Background: a gripper's jaw cylinder must swing by up to 8° each way as its lever turns. It hangs by its front end between two beams.

Requirements, from the cylinder's front face (z = 0, toward the rod):
- The cylinder is an ISO 15552 type of 63 mm bore: front 75 mm square, four M8 threads on a 56.5 mm square, 16 deep, and a round collar of 45 mm that stands 27 mm out.
- The beams' inner faces are 84.6 mm apart. Each holds a bush, which reaches 15 mm into the beam from that face, for a 10 mm shoulder screw, 30 mm long with 13 mm of M8 thread; 26 mm of the shoulder belong to the beam and its play.
- The swing axis crosses the rod's axis at z = 10.
- A nut on the rod comes back to z = 38.
- Up to 2,500 N along the rod, both ways.

400 a year, in dusty air.

A plate with a hole for the collar and a pivot on each side does the job, and it stays short enough for the rod's nut. It is milled from C45, 76 x 84 x 20 mm. The 84 mm leave 0.3 mm to each beam, so the beams also guide it sideways.

The collar's bore is 45.1 mm and centres the cylinder. Four M8 heads are sunk 9 mm, which leaves 11 mm under them.

The pivots are the shoulder screws themselves. Each shoulder enters a 10 mm socket 4 mm deep, so the socket and not the thread takes the side load of 1,250 N. With the bush's middle about 8 mm out, the screw bends with 10 N m, or 100 MPa, where it leaves the socket. The socket is too short to hold that bending alone: at its floor, 12 mm from the bush's middle, it is 15 N m, which would put 550 MPa into the M8's core if the screw were loose. So the screws must be tightened, to 20 N m. That presses each shoulder on its floor with about 12 kN, and 7 kN keep it from lifting. The thread behind runs through the remaining 15 mm of metal to the collar's bore. Both sockets lie at mid thickness, which puts the swing axis at z = 10.

The model, in OpenSCAD:

```openscad
// Cylinder yoke.

$fn = 96;
eps = 0.01;

LEAD_IN = 0.8;
YOKE_BUSH = 10;
CYLINDER_BOLTS = 56.5;
CYLINDER_COLLAR = 45;
YOKE = [76, 84, 20];
YOKE_CORNER = 4;
TRUNNION_THREAD = 8;
TRUNNION_DEPTH = 18;
CLEARANCE = 9;     // M8
COUNTERBORE = 15;  // M8
HEAD_DEPTH = 9;
YOKE_SOCKET = 4;  // the trunnion screws' shoulders stand so deep in the yoke


module centred(x, y, r) {
    offset(r = r)
        square([x - 2 * r, y - 2 * r], center = true);
}


module rod(d, low, high) {
    translate([0, 0, low])
        cylinder(d = d, h = high - low);
}


// A bore down from z = 0, with a lead-in chamfer.
module seat(d, depth) {
    r = d / 2;
    rotate_extrude()
        polygon([
            [0, eps], [r + LEAD_IN + eps, eps], [r, -LEAD_IN],
            [r, -depth], [0, -depth]
        ]);
}


// A clearance hole under a screw head, counterbored for the head.
module screw_hole(through, sunk_by) {
    rod(COUNTERBORE, 0, sunk_by + 0.5);
    rod(CLEARANCE, -through - 1, eps);
}


// A trunnion's shoulder and its thread, which opens into the collar's bore.
module trunnion() {
    rod(YOKE_BUSH, -YOKE_SOCKET, eps);
    rod(TRUNNION_THREAD, -YOKE_SOCKET - TRUNNION_DEPTH, -YOKE_SOCKET + eps);
}


difference() {
    linear_extrude(YOKE[2])
        centred(YOKE[0], YOKE[1], YOKE_CORNER);

    // cylinder collar
    translate([0, 0, YOKE[2]])
        seat(CYLINDER_COLLAR + 0.1, YOKE[2] + 1);

    // cylinder screws
    for (i = [1, -1], j = [1, -1])
        translate([i * CYLINDER_BOLTS / 2, j * CYLINDER_BOLTS / 2, YOKE[2] - HEAD_DEPTH])
            screw_hole(YOKE[2] - HEAD_DEPTH, HEAD_DEPTH);

    // trunnions
    for (angle = [0, 180])
        translate([0, 0, YOKE[2] / 2])
            rotate([0, 0, angle])
                rotate([90, 0, 0])  // turns Z to -Y
                    translate([0, 0, YOKE[1] / 2])
                        trunnion();
}
```
